Datum: centre of the underside, z up.

- Job: hold the plates and gelled acid of a 2 V battery cell, and stand on flat rack rails.
- Plate stack: 124.2 mm (x) by 220.5 mm (y), lower edge at z = 7.5, separators up to z = 367.5. It must be carried at y = ±65.1, where the negative plates have feet 14 mm wide.
- Foam pads on the stack's wide faces, z = 301 to 361, need a gap of 3.5 to 4.2 mm to the wall.
- Cast straps, 131.5 mm in x, lie at z = 374.5 to 385.5; one rises 10.5 mm with age.
- Lid: 145 x 241 mm outside, its skirt 3 mm thick with its lower edge at z = 397. Inside the skirt is a groove, 3.1 mm wide at its roof, z = 417.
- Gas pressure: 15 kPa usual, 23 kPa at most.
- Cell mass 43.5 kg; sulphuric acid; -20 to +50 °C.
- 20,000 a year.

The wide walls decide this part: they are about 226 mm across and carry 23 kPa. At 6 mm thick, the clamped-plate formula gives 0.5 x 0.023 x 226²/6² = 16 MPa, which rigid PVC bears. It also stands the acid.

Injection moulding with the gate in the middle of the floor suits 20,000 a year. A core over 400 mm deep needs draft, so inner and outer faces both lean 0.5° and the wall keeps its 6 mm. The inside is 126.2 x 222.2 mm at the floor, which leaves the stack about 0.8 mm a side in x and 0.6 mm in y beside the rounded floor edge. Higher up the lean opens the gap that the foam pads need.

Two ribs, 3 mm wide and 1.5 mm high, cross the floor at y = ±65.1 under the plates' feet. The rim steps in by 3.3 mm at z = 397 to a tongue 19.7 mm high, with 0.3 mm for glue between it and the skirt.

CAD program (FreeCAD, mm):

```python
"""Container."""

import FreeCAD as App
import Part
from FreeCAD import Vector
from math import radians, tan

WIDTH, LENGTH, HEIGHT = 145, 241, 422
CORNER_R, EDGE_R = 5, 2
LID_H = 25
SEAM_Z = HEIGHT - LID_H
CASE_DRAFT = 0.5  # the walls lean to leave the mould
DRAFT = 1
WALL, FLOOR, DECK, SKIRT, INSIDE_R = 6, 6, 5, 3, 3
GLUE_GAP = 0.3
BED_W, BED_H = 3, 1.5  # floor ribs that the plates stand on
TUBE_PITCH = 9.3
FOOT_Y = 7 * TUBE_PITCH


def lean(height, angle=DRAFT):
    return height * tan(radians(angle))


def case_block(inset, z0, z1, angle):
    """The case's outline, set in by inset at z0, narrowing toward z1."""
    outlines = []
    for z, step in ((z0, inset), (z1, inset + lean(abs(z1 - z0), angle))):
        x, y = WIDTH / 2 - step, LENGTH / 2 - step
        outlines.append(Part.makePolygon([
            Vector(-x, -y, z), Vector(x, -y, z), Vector(x, y, z), Vector(-x, y, z), Vector(-x, -y, z),
        ]))
    block = Part.makeLoft(outlines, True, True)
    corners = [e for e in block.Edges if e.BoundBox.ZLength > 1]
    return block.makeFillet(max(CORNER_R - inset, INSIDE_R), corners)


rim = HEIGHT - DECK - GLUE_GAP
container = case_block(0, SEAM_Z, 0, CASE_DRAFT)
container = container.makeFillet(EDGE_R, [e for e in container.Edges if e.CenterOfMass.z < 0.1])
container = container.fuse(case_block(SKIRT + GLUE_GAP, SEAM_Z, rim, CASE_DRAFT))  # tongue
container = container.cut(case_block(WALL - lean(rim - SEAM_Z, CASE_DRAFT), rim, FLOOR, CASE_DRAFT))
container = container.makeFillet(2.5, [e for e in container.Edges if abs(e.CenterOfMass.z - FLOOR) < 0.1])

bed_l = WIDTH - 2 * lean(SEAM_Z, CASE_DRAFT) - WALL
for y in (-FOOT_Y, FOOT_Y):
    container = container.fuse(Part.makeBox(bed_l, BED_W, BED_H, Vector(-bed_l / 2, y - BED_W / 2, FLOOR)))

result = container
Part.show(result)
```
